Design the coloured cover over the nose of a small quadcopter, so the pilot can see which end is the front. We need 100,000 a year.

Datum: craft centre, y pointing aft, z up from the floor. The black ABS shell under it has a flat front face at y = -61 (at z = 60), leaning back 10°, 27 mm wide with 4 mm corners. Behind that the hull's half width at z = 60 is 17.5 mm at y = -50 and 22 mm at y = -35, and its top is at z = 68.5 and 70. A ridge runs aft along the middle, with half width 7.5 mm at y = -54 and 10.5 mm at y = -35. Leave it showing. The shells part at z = 60; keep that seam clear.

The shell has two vertical sockets, 2.2 mm wide, at x = ±11.8, y = -54, ending at z = 63. It must stay on in crashes and summer sun.

The cover has to follow a curved nose closely, show colour from the front and add little mass. Orange ABS, injection moulded, carries its colour right through, so scratches don't show black, and it glues well to an ABS shell.

I take the hull's own surface, leave 0.1 mm for glue and fit, and add a 1.1 mm wall. In plan it is a horseshoe: closed across the front, with two legs reaching back to about y = -42 on either side of the ridge. The notch is 8.4 mm to each side at the front and 12.5 mm at the back, so it clears the widening ridge.

The lower edge starts at z = 62.8, above the seam, and rises 10° toward the rear. The mould parts along this edge. Two 2 mm pegs reach down to z = 63 in the sockets. They place the cover while the glue sets and hold it against a sideways knock.

CAD program (CadQuery, mm):

```python
"""Nose trim."""

import math
import cadquery as cq

SEAM = 60  # height at which the two shells meet
NOSE, TAIL = -61, 46
NOSE_LEAN, TAIL_LEAN = 10, 3
HULL_TOP = [(-64, 14.5, 67, 4), (-50, 17.5, 68.5, 3.6), (-35, 22, 70, 3), (-15, 25.5, 72, 2.6), (5, 26, 72.5, 2.6), (25, 24, 72, 2.8), (40, 20, 68.5, 3.2), (49, 18.5, 65, 3.6)]
TRIM_GAP, TRIM_T, TRIM_Z, NOSE_TRIM_RISE = 0.1, 1.1, 62.8, 10
NOSE_TRIM = [(0, -70), (30, -70), (30, -43), (12.5, -41), (8.4, -57.4), (0, -57.4)]
NOSE_TRIM_PEG = (11.8, -54)
TRIM_PEG_D = 2
TRIM_PEG_Z = 63


def tan(degrees):
    return math.tan(math.radians(degrees))


def running(steps):
    """The distance from the start to each end of the steps."""
    out = [0]
    for step in steps:
        out.append(out[-1] + step)
    return out


def step_at(starts, s):
    """The index of the step that holds the distance s."""
    return min(sum(start <= s for start in starts), len(starts) - 1) - 1


def even(rows, count):
    """Rows at even steps, on curves that pass through the given ones without overshooting them."""
    steps = [math.dist(a[:3], b[:3]) for a, b in zip(rows, rows[1:])]
    rates = [[(v - u) / h for u, v in zip(a, b)] for a, b, h in zip(rows, rows[1:], steps)]
    slopes = [rates[0], *([2 * p * q / (p + q) if p * q > 0 else 0 for p, q in zip(a, b)] for a, b in zip(rates, rates[1:])), rates[-1]]
    starts, out = running(steps), []
    for i in range(count):
        s = i * starts[-1] / (count - 1)
        k = step_at(starts, s)
        t, h = (s - starts[k]) / steps[k], steps[k]
        out.append([(1 + 2 * t) * (1 - t) ** 2 * a + t * (1 - t) ** 2 * h * p + t * t * (3 - 2 * t) * b + t * t * (t - 1) * h * q for a, b, p, q in zip(rows[k], rows[k + 1], slopes[k], slopes[k + 1])])
    return out


def arch(x, y0, y1, high, fullness):
    """Half a superellipse that stands on z = 0 at x, and leans in from there by 3 degrees of draft."""
    y, half, lean = (y0 + y1) / 2, (y1 - y0) / 2, tan(3) * high
    turns = [k * math.pi / 400 for k in range(401)]
    rise = [math.sin(t) ** (2 / fullness) if 0 < k < 400 else 0 for k, t in enumerate(turns)]
    fine = [cq.Vector(x, y + (half - lean * r) * math.copysign(abs(math.cos(t)) ** (2 / fullness), math.cos(t)), high * r) for t, r in zip(turns, rise)]
    run = running((b - a).Length for a, b in zip(fine, fine[1:]))
    spots = [(step_at(run, s), s) for s in (run[-1] * k / 12 for k in range(1, 12))]
    points = [fine[0], *(fine[i] + (fine[i + 1] - fine[i]) * ((s - run[i]) / (run[i + 1] - run[i])) for i, s in spots), fine[-1]]
    ways = [cq.Vector(0, -lean, way * high).normalized() * (run[-1] / 12) for way in (1, -1)]
    return cq.Wire.assembleEdges([cq.Edge.makeSpline(points, tangents=ways, parameters=list(range(13)), scale=False), cq.Edge.makeLine(fine[-1], fine[0])])


def half_body(rows, inset):
    """A smooth solid on z = 0 along x, through rows (x, y0, y1, height, fullness), its skin moved in by inset."""
    rows = even(rows, 20)
    near = [(rows[max(k - 1, 0)], rows[min(k + 1, len(rows) - 1)]) for k in range(len(rows))]
    moves = [[inset * math.hypot(1, (b[i] - a[i]) / (b[0] - a[0])) for i in (1, 2, 3)] for a, b in near]
    return cq.Solid.makeLoft([arch(x, y0 + m[0], y1 - m[1], high - m[2], n) for (x, y0, y1, high, n), m in zip(rows, moves)])


def plan(front, back, inset):
    """The hull's outline from above, with its two nose corners rounded."""
    corner, cheek = 13.5 - 0.6 * inset, 27
    right = [(corner, front), (corner + cheek, front + 1.2 * cheek), (corner + cheek, back)]
    left = [(-x, y) for x, y in reversed(right)]
    return cq.Sketch().polygon([*right, *left, right[0]]).vertices("<Y").fillet(4 - inset)


def fuselage(inset):
    """The hull above the seam, cut off at its blunt nose and its tail."""
    high = 20
    front, back = NOSE + inset, TAIL - inset
    low = plan(front, back, inset).moved(cq.Location((0, 0, SEAM)))
    top = plan(front + high * tan(NOSE_LEAN), back - high * tan(TAIL_LEAN), inset).moved(cq.Location((0, 0, SEAM + high)))
    skin = half_body([(y, -half, half, z - SEAM, n) for y, half, z, n in HULL_TOP], inset)
    skin = skin.moved(cq.Location((0, 0, SEAM), (0, 0, 1), 90))
    return cq.Workplane("XY").placeSketch(low, top).loft(ruled=True).intersect(cq.Workplane(obj=skin))


NOSE_TRIM_EDGE = cq.Plane(origin=(0, NOSE, TRIM_Z), xDir=(1, 0, 0), normal=(0, -tan(NOSE_TRIM_RISE), 1))

outline = (
    cq.Workplane("XY", origin=(0, 0, SEAM + 1))
    .polyline([*NOSE_TRIM[1:-1], *[(-x, y) for x, y in NOSE_TRIM[-2:0:-1]]])
    .close()
    .extrude(20)
)
above_edge = cq.Workplane(NOSE_TRIM_EDGE).rect(200, 200).extrude(50)
pegs = (
    cq.Workplane("XY", origin=(0, 0, TRIM_PEG_Z))
    .pushPoints([(side * NOSE_TRIM_PEG[0], NOSE_TRIM_PEG[1]) for side in (-1, 1)])
    .circle(TRIM_PEG_D / 2)
    .extrude(67.6 - TRIM_PEG_Z)
)

trim = (
    fuselage(-TRIM_GAP - TRIM_T)
    .intersect(outline)
    .intersect(above_edge)
    .cut(fuselage(-TRIM_GAP))
    .union(pegs)
)

result = trim
```
